The base carries a kitchen mixer whose column tips back 50 degrees on a 5 mm cross pin, 101 mm above the worktop; the column has a 47.6 mm ball there and a tail that hangs to 37 mm below the pin and 20.5 mm behind it, where an M6 stop screw must meet it 73 mm above the worktop. With the pin's middle as origin and x to the rear, a turntable bearing with a 12 mm shank must swing from 110 to 200 degrees, counted from x towards y, on an 18 mm radius about (-147, -35), running on a face 19 mm up, while a 2 mm lever pivots on an M4 screw below with its top face 12.5 mm up, and the 189 mm turntable's underside is 30.5 mm up at its middle. Four rubber feet with stems 8.8 mm thick and 9 mm long hold it 5 mm off the worktop, it must steady a 0.64 kg motor that stands 86 mm behind the pin when tipped, and 60,000 are needed a year.

The tipped motor wants to pull the mixer over backwards, so the base has to be heavy and reach far forward. Grey iron gives that mass cheaply, sand cast over one core with 4.5 mm walls and 2 degrees of draft (3.9 mm and just over 1 degree in the upper socket), then enamelled. The rear feet stand 71 mm behind the pin, the front ones 202 mm before it.

The socket is cored 50 mm across at its top, which leaves about 1.1 mm beside the ball. Two ears carry the pin in 5.1 mm holes. Behind the tail an inner boss gives the stop screw 6.3 mm of thread, with a 14 mm flat milled outside for its lock nut.

The turntable's pad is milled on both faces, at 19 and 12.5 mm, so bearing and lever run on true surfaces 6.5 mm apart. A curved slot 12.4 mm wide guides the 12 mm shank, and its ends stop the swing. Each foot has its own boss with an 8 mm hole, 10 mm deep.

CAD program (CadQuery, mm):

```python
"""Base; the origin is on the worktop, 101 mm under the pin's middle, with x to the rear and z up."""

import math
import cadquery as cq

RIM_Z, DECK_Z, PAD_Z, BASE_WALL, BASE_DRAFT = 5, 22, 19, 4.5, 2
BASE_HALF = [(-238, 0, 150), (-214, -91, 15), (-184, -82, 35), (-88, -28, 70), (-15, -42, 200), (72, -79, 10.5), (86, -64, 10.5), (43, 0, 48)]  # x, y, corner radius
PAD_AT, LOBE_R, PAD_R = (-147, -35), 53, 47
FEET = [(x, side * y) for x, y in ((-202, 75), (71, 65)) for side in (-1, 1)]
FOOT_STEM = 9
FOOT_HOLE = 8
SOCKET_TOP, SOCKET_STEP, SOCKET_R, SOCKET_BORE_R = 94, 59, 29, 25
PIVOT_Z, PIVOT_D, EAR_W, EAR_Y = 101, 5, 19, 30.5
STOP_Z = 73
STOP_FACE = 28.3
STOP_SEAT_D = 14
STOP_BOSS = 22
LEVER_T = 2
LEVER_Z = 10.5
LEVER_ANGLE = -115
LEVER_SWING = 90
LEVER_SEAT_R = 29
CRANK = 18
CRANK_ANGLE = 225
SLOT_W = 12.4


def outline(work, corners):
    """A closed wire on a workplane from corners (x, y) or (x, y, radius)."""
    points = [cq.Vector(*c[:2]) for c in corners]
    face = cq.Face.makeFromWires(cq.Wire.makePolygon(points, close=True))
    for x, y, r in (c for c in corners if len(c) > 2):
        corner = cq.selectors.NearestToPointSelector((x, y, 0)).filter(face.Vertices())
        face = face.fillet2D(r, corner)
    return work.newObject([face.outerWire().moved(work.plane.location)]).toPending()


def turned(corners):
    """A solid of revolution about z from corners (r, z) or (r, z, radius)."""
    return outline(cq.Workplane("XZ"), corners).revolve(360, (0, 0, 0), (0, 1, 0))


def hole(at, out, d, depth, tap=None, tap_depth=0):
    """The cutter of a drilled hole, with its point and thread, that enters at a place against the direction out."""
    r = d / 2
    mouth = (tap or d) / 2
    wall = [(mouth, -tap_depth), (r, -tap_depth)] if tap else []
    cutter = turned([(0, 1), (mouth, 1), *wall, (r, -depth), (0, -depth - 0.6 * r)])
    return cutter.val().moved(cq.Plane(origin=at, normal=out).location)


BASE_HOLES = [
    *[hole((*foot, RIM_Z), (0, 0, -1), FOOT_HOLE, FOOT_STEM + 1) for foot in FEET],
    hole((*PAD_AT, PAD_Z), (0, 0, 1), 3.3, 10, tap=4, tap_depth=8.5),
    *[hole((0, side * EAR_Y, PIVOT_Z), (0, side, 0), PIVOT_D + 0.1, 9) for side in (-1, 1)],
    hole((STOP_FACE, 0, STOP_Z), (1, 0, 0), 5, 12, tap=6, tap_depth=10)]


def base_plan(z):
    return outline(cq.Workplane("XY", origin=(0, 0, z)), BASE_HALF + [(x, -y, r) for x, y, r in BASE_HALF[-2:0:-1]])


def join(body, feature, blend):
    """Adds a feature to a body and rounds the edges where the two meet."""
    def meets(edge):
        middle = cq.Vertex.makeVertex(*edge.positionAt(0.5).toTuple())
        return middle.Z > RIM_Z + 0.1 and all(middle.distance(s.val()) < 1e-3 for s in (body, feature))

    return body.union(feature).edges().filter(meets).fillet(blend)


def base_body():
    body = base_plan(RIM_Z).extrude(DECK_Z - RIM_Z, taper=BASE_DRAFT).faces(">Z").edges().fillet(9)
    lobe = turned([(0, RIM_Z), (LOBE_R, RIM_Z), (LOBE_R - 0.5, PAD_Z + 0.5, 5), (0, PAD_Z + 0.5)]).translate((*PAD_AT, 0))
    socket = turned([(0, 10), (32.6, 10), (31, SOCKET_STEP - 1, 1), (SOCKET_R + 0.7, SOCKET_STEP + 1, 1), (SOCKET_R, SOCKET_TOP, 2), (0, SOCKET_TOP)])
    for feature, blend in ((lobe, 5), (socket, 15)):
        body = join(body, feature, blend)
    ears = (
        outline(
            cq.Workplane("XZ", origin=(0, EAR_Y + 2, 0)),
            [(-EAR_W / 2 - 1.3, 45), (EAR_W / 2 + 1.3, 45), (EAR_W / 2, PIVOT_Z + EAR_W / 2, 9.4), (-EAR_W / 2, PIVOT_Z + EAR_W / 2, 9.4)])
        .extrude(2 * (EAR_Y + 2))
        .intersect(turned([(0, 40), (EAR_Y + 1.1, 40), (EAR_Y - 0.4, PIVOT_Z + EAR_W), (0, PIVOT_Z + EAR_W)]))
        .faces("%CONE").edges().filter(lambda e: e.Center().z > 46).fillet(1.5)
    )
    return body.union(ears)


def base_hollow():
    """The underside and the socket's bore."""
    hollow = (
        base_plan(RIM_Z - 1)
        .offset2D(-BASE_WALL)
        .extrude(DECK_Z - BASE_WALL - RIM_Z + 1, taper=BASE_DRAFT)
        .faces(">Z").edges().fillet(4)
    )
    pad = (*PAD_AT, 0)
    roof = PAD_Z - BASE_WALL
    hollow = hollow.cut(turned([(0, roof), (LOBE_R - 3, roof), (LOBE_R + 14, DECK_Z), (0, DECK_Z)]).translate(pad))
    hollow = hollow.union(turned([(0, RIM_Z - 1), (LOBE_R - BASE_WALL, RIM_Z - 1), (LOBE_R - BASE_WALL - 0.5, roof, 3), (0, roof)]).translate(pad))
    seat = LEVER_Z + LEVER_T
    hollow = hollow.cut(turned([(0, seat), (LEVER_SEAT_R, seat), (LEVER_SEAT_R + 2 * (PAD_Z - seat), PAD_Z), (0, PAD_Z)]).translate(pad))  # backs the shift lever
    for foot in FEET:
        hollow = hollow.cut(turned([(0, RIM_Z), (8, RIM_Z), (8.6, DECK_Z), (0, DECK_Z)]).translate((*foot, 0)))
    hollow = hollow.union(turned([(0, 10), (SOCKET_BORE_R + 2, 10), (SOCKET_BORE_R, SOCKET_TOP), (SOCKET_BORE_R - 0.5, PIVOT_Z + EAR_W), (0, PIVOT_Z + EAR_W)]))
    boss = cq.Workplane("YZ", origin=(STOP_BOSS, 0, STOP_Z)).circle(6).extrude(6, taper=-20)  # boss of the stop screw
    return hollow.cut(boss)


def polar(r, angle):
    return cq.Vector(r * math.cos(math.radians(angle)), r * math.sin(math.radians(angle)))


def crank_slot():
    """The arc-shaped slot that the turntable bearing's shank swings in."""
    start = LEVER_ANGLE + CRANK_ANGLE
    middle, end = start + LEVER_SWING / 2, start + LEVER_SWING
    inner, outer = CRANK - SLOT_W / 2, CRANK + SLOT_W / 2
    first = polar(outer, start)
    return (
        cq.Workplane("XY", origin=(*PAD_AT, PAD_Z))
        .moveTo(first.x, first.y)
        .threePointArc(polar(outer, middle), polar(outer, end))
        .threePointArc(polar(CRANK, end) + polar(SLOT_W / 2, end + 90), polar(inner, end))
        .threePointArc(polar(inner, middle), polar(inner, start))
        .threePointArc(polar(CRANK, start) + polar(SLOT_W / 2, start - 90), first)
        .close()
        .extrude(LEVER_Z - PAD_Z)
    )


base = (
    base_body()
    .cut(base_hollow())
    .cut(cq.Workplane("XY", origin=(*PAD_AT, PAD_Z)).circle(PAD_R).extrude(5))
    .cut(crank_slot())
    .cut(cq.Workplane("YZ", origin=(STOP_FACE, 0, STOP_Z)).circle(STOP_SEAT_D / 2).extrude(3))
)
for cutter in BASE_HOLES:
    base = base.cut(cq.Workplane(obj=cutter))

result = base
```
